A gearmotor has to hang in front of a gear housing, in line with the worm shaft that comes out of it. Use the shaft's axis at the housing's face as origin, z pointing outward and y up.

**Gearmotor:** Ø22, about 105 g, 74 mm long. Its face sits at z = 24, with a Ø7 × 2 pilot and two M2 threads 15 mm apart, 5 mm deep.

**Between:** a coupling of Ø10 from z = 3.5 to 18.5. Its M2 set screw on the worm shaft, at z = 6.5, is tightened with everything in place, before the base goes on below. It tolerates 0.5 mm of offset, of which the worm already uses part.

**Housing face:** M2.5 threads at (14.5, ±7), 5.5 mm deep. Ø2.5 pins at (14.5, 0) and (−9.2, 9.2) stand out 2.5 mm.

An arm sweeps past 19.5 mm above the axis, and the base lies 17.5 mm below it. Torque is under 0.1 N·m. Users must be able to take the motor off from the front. Yearly number: 200.

Alignment and access matter here; the loads are tiny. The bracket is milled from 6061-T6 and anodised.

It is a U-shaped shell, 23 mm wide and 24 mm long, with 1.7 mm walls. The side toward the base is open, so a key reaches the coupling's set screws before the base is fitted. The inside is 19.6 mm wide around the Ø10 coupling. It stays 11.5 mm from the axis above and below, clear of arm and base.

The end wall is 2.5 mm thick and has the Ø7 pilot bore and two M2 clearance holes. Those screws go in from inside, before the bracket is mounted. A flange 4.5 mm thick reaches out to x = 19 and takes the two M2.5 screws, beside the motor, where a straight key gets at them from the front.

Pilot bore and both pin holes are reamed in one setting from the housing's side, so the pins, not the screws, set the motor's position. The pin holes are 2.7 mm deep for 2.5 mm of pin.

The part in FreeCAD (millimetres):

```python
"""Motor bracket."""

import FreeCAD as App
import Part
from FreeCAD import Vector

LEAD_IN = 0.3
FIT = 0.02  # a pin hole is this much over its pin
CLEAR = {2: 2.2, 2.5: 2.7, 3: 3.4, 4: 4.5, 5: 5.5}
COUNTERBORE = {2.5: 4.8, 3: 6, 4: 7.5, 5: 9}
SUNK = 0.2  # a pin hole is this much deeper than its pin stands out
REAM_STOCK, REAM_SHORT = 0.1, 0.5  # a blind reamed hole is drilled this much smaller and deeper
LOCATOR_D = 2.5
LOCATOR_OUT = 2.5
LOCATOR_HOLE = LOCATOR_OUT + SUNK
BRACKET_W, BRACKET_L, BRACKET_WALL, BRACKET_END = 23, 24, 1.7, 2.5
EAR_X = 19
EAR_T = 4.5
EAR_SCREW_X = 14.5
EAR_SCREW_SPAN = 14
EAR_BORE = 2.5
BRACKET_PINS = [(EAR_SCREW_X, 0), (-9.2, 9.2)]
PILOT_D = 7
FACE_SCREW_SPAN = 15


def reamed(x, y, d, depth):
    """A blind reamed hole."""
    drill = Part.makeCylinder((round(d, 1) - REAM_STOCK) / 2, depth + REAM_SHORT, Vector(x, y, 0))
    return drill.fuse(Part.makeCylinder(d / 2, depth, Vector(x, y, 0)))


def u_section(width, reach):
    """Round above the axis, and square down to reach below it."""
    r = width / 2
    left, right = Vector(-r, 0, 0), Vector(r, 0, 0)
    low_left, low_right = Vector(-r, -reach, 0), Vector(r, -reach, 0)
    edges = [
        Part.LineSegment(low_left, low_right).toShape(),
        Part.LineSegment(low_right, right).toShape(),
        Part.Arc(right, Vector(0, r, 0), left).toShape(),
        Part.LineSegment(left, low_left).toShape(),
    ]
    return Part.Face(Part.Wire(edges))


bracket = Part.makeBox(BRACKET_W / 2 + EAR_X, BRACKET_W, EAR_T, Vector(-BRACKET_W / 2, -BRACKET_W / 2, 0))
bracket = bracket.fuse(u_section(BRACKET_W, BRACKET_W / 2).extrude(Vector(0, 0, BRACKET_L))).removeSplitter()
# Open on one side, for the coupling's set screws
bracket = bracket.cut(
    u_section(BRACKET_W - 2 * BRACKET_WALL, BRACKET_W).extrude(Vector(0, 0, BRACKET_L - BRACKET_END))
)

pilot = Part.makeCylinder(PILOT_D / 2, BRACKET_L)
lead_in = Part.makeCone(PILOT_D / 2, PILOT_D / 2 + LEAD_IN, LEAD_IN, Vector(0, 0, BRACKET_L - LEAD_IN))
holes = [pilot.fuse(lead_in)]
for x in (-FACE_SCREW_SPAN / 2, FACE_SCREW_SPAN / 2):
    holes.append(Part.makeCylinder(CLEAR[2] / 2, BRACKET_END, Vector(x, 0, BRACKET_L - BRACKET_END)))
for y in (-EAR_SCREW_SPAN / 2, EAR_SCREW_SPAN / 2):
    screw = Part.makeCylinder(CLEAR[2.5] / 2, EAR_T, Vector(EAR_SCREW_X, y, 0))
    head = Part.makeCylinder(COUNTERBORE[2.5] / 2, EAR_BORE, Vector(EAR_SCREW_X, y, EAR_T - EAR_BORE))
    holes.append(screw.fuse(head))
for x, y in BRACKET_PINS:
    holes.append(reamed(x, y, LOCATOR_D + FIT, LOCATOR_HOLE))
for hole in holes:
    bracket = bracket.cut(hole)

result = bracket.removeSplitter()
Part.show(result)
```
